Two outer side walls are needed a year for a 100 kg combat robot, which gets rammed by opponents of its own weight. Measured from the wall's middle, deck and floor lie 109.7 mm above and below, and the end walls' outer faces are at ±423 mm. Edge angles are fixed with 4 mm rivets, 101 mm above and below the middle, at 0, ±240 and ±396 mm; corner angles at ±412 mm, 54 mm up and down. A rubbing strap runs along the middle on round-headed square-neck bolts: M6 at 0 and ±174 mm, M10 at ±401 mm. Behind the wall stands an outward-facing steel channel, with bearing bolts that end 6 mm from the wall's inner face. The wall must come away as one unit with its angles and strap, from outside.

The wall closes the open side of a steel channel, so the channel's two flanges back it along its edges and it can be light. I use 3.04 mm 5052-H32, which dents before it cracks; the sheet weighs about 1.5 kg.

It is a flat rectangle of 846 × 219.4 mm that fills the space between deck and floor and covers the edges of the end walls. All the holes are laser-cut with the outline:

- fourteen of 4.1 mm for the rivets that tie the angles to it;
- three 6.5 mm and two 10.5 mm square holes, which hold the bolts' necks so that the nuts can be tightened from behind.

No hole fastens the sheet to the channel itself. It is held through its angles, so once their screws are out, wall, angles and strap leave together. The pattern is symmetrical, so one piece fits both sides. It stays bare, as paint wouldn't last.

CAD program (CadQuery, mm):

```python
"""Side armour."""

import cadquery as cq

ARMOUR_T = 3.04
SHEET_T = 2.28
TRIM, TRIM_T = 25, 2
NECK = {6: 6.5, 10: 10.5}  # square holes, for the necks of DIN 603 bolts
RIVET_HOLE = 4.1
LENGTH = 850
HEIGHT = 228
SKIN_X = LENGTH / 2 - TRIM_T
SKIN_Z = HEIGHT / 2 - TRIM_T
FRAME_Z = SKIN_Z - SHEET_T
RIVET_IN = 13  # rivet rows, in from the angles' outer faces, which are LENGTH and HEIGHT apart
ROW_X = LENGTH / 2 - RIVET_IN
ROW_Z = HEIGHT / 2 - RIVET_IN
SIDE_RIVETS = (-240, 0, 240)
CAP_X = 396
STRAP_W = 38
CORNER_L = HEIGHT / 2 - TRIM - STRAP_W / 2
CORNER_Z = (STRAP_W + CORNER_L) / 2
SIDE_BOLTS, CORNER_BOLT_X = (-174, 0, 174), 401
BOTH = (1, -1)


def mirrored(*points):
    """Each point with its images in the other three quarters."""
    return list(dict.fromkeys((a * x, b * y) for x, y in points for a in BOTH for b in BOTH))


armour = (
    cq.Workplane("XY")
    .rect(2 * SKIN_X, 2 * FRAME_Z)
    .extrude(ARMOUR_T)
    .faces(">Z")
    .workplane(origin=(0, 0, 0))
    .pushPoints(mirrored(*[(x, ROW_Z) for x in (*SIDE_RIVETS, CAP_X)], (ROW_X, CORNER_Z)))
    .hole(RIVET_HOLE)
    .pushPoints([(x, 0) for x in SIDE_BOLTS])
    .rect(NECK[6], NECK[6])
    .cutThruAll()
    .pushPoints([(-CORNER_BOLT_X, 0), (CORNER_BOLT_X, 0)])
    .rect(NECK[10], NECK[10])
    .cutThruAll()
)

result = armour
```
